The humidity in a culture chamber comes from an open vessel of water on its floor, at the back. It must hold 1.5 L and be carried full to a sink without slopping.

Positions are from the chamber's back wall and floor. The wall runs into the floor with a 20 mm radius. Condensate drips from a rod 27 mm in front of the wall, whose tip is 65 mm above the floor, and must fall into the water. A hood stands over the rear, with 294 mm between its cheeks and 68 mm of headroom at its front edge.

The vessel slides out forwards, over a floor ridge 2.5 mm high with 45° flanks. It lives at 37 °C in water and peroxide vapour, and is autoclaved at 121 °C. We need 2,000 a year.

Standing water and the autoclave ask for a seamless stainless vessel. 1 mm 304, deep drawn in one stroke, has no weld to leak or hold dirt, and 2,000 a year carries the tool.

Outside it is 262 x 340 x 50 mm. That leaves 16 mm to each cheek of the hood and 15 mm under the rod. 1.5 L stands about 22 mm deep, with some 27 mm of wall above it for carrying.

The walls lean 10° and the upright corners have a 36 mm radius, which a 49 mm draw can follow. The 16 mm radius round the bottom rides up the floor ridge instead of butting against it.

A 9 mm rim gives the fingers a hold and stiffens the edge. Even with the rim at the wall, the opening starts about 11 mm in front of it, so the drip lands inside.

The part in build123d (millimetres):

```python
"""Pan, drawn bottom up: z = 0 is the underside of its rim, its bottom is at z = 49, and x and y start from its middle."""

from build123d import *

SHEET = 1
PAN_W, PAN_L, PAN_H, PAN_RIM = 262, 340, 50, 9
TOP = (Align.CENTER, Align.CENTER, Align.MAX)


def root_edges(p):
    """Where a form meets the slab that it stands on."""
    return p.faces().filter_by(Plane.XY).sort_by(Axis.Z)[1].inner_wires().edges()


def dish(length, width, corner, depth, draft, nose, root, inset):
    """A drawn form that stands on a slab, with its surface moved in by inset."""
    with BuildPart() as p:
        Box(length + 160, width + 160, 20, align=TOP)
        with BuildSketch():
            RectangleRounded(length, width, corner)
        extrude(amount=depth, taper=draft)
        fillet(p.edges().group_by(Axis.Z)[-1], nose)
        fillet(root_edges(p), root)
        if inset:
            offset(amount=-inset, kind=Kind.INTERSECTION)
    return p.part


def pan_form(inset):
    return dish(PAN_W - 2 * PAN_RIM, PAN_L - 2 * PAN_RIM, 36, PAN_H - SHEET, 10, 16, 4, inset)


form = pan_form
length = PAN_W
width = PAN_L
corner = 36 + PAN_RIM

with BuildPart() as p:
    with BuildSketch(Plane.XY.offset(-SHEET)):
        RectangleRounded(length, width, corner) if corner else Rectangle(length, width)
    extrude(amount=100)
    add(form(0), mode=Mode.INTERSECT)
    add(form(SHEET), mode=Mode.SUBTRACT)

result = p.part
```
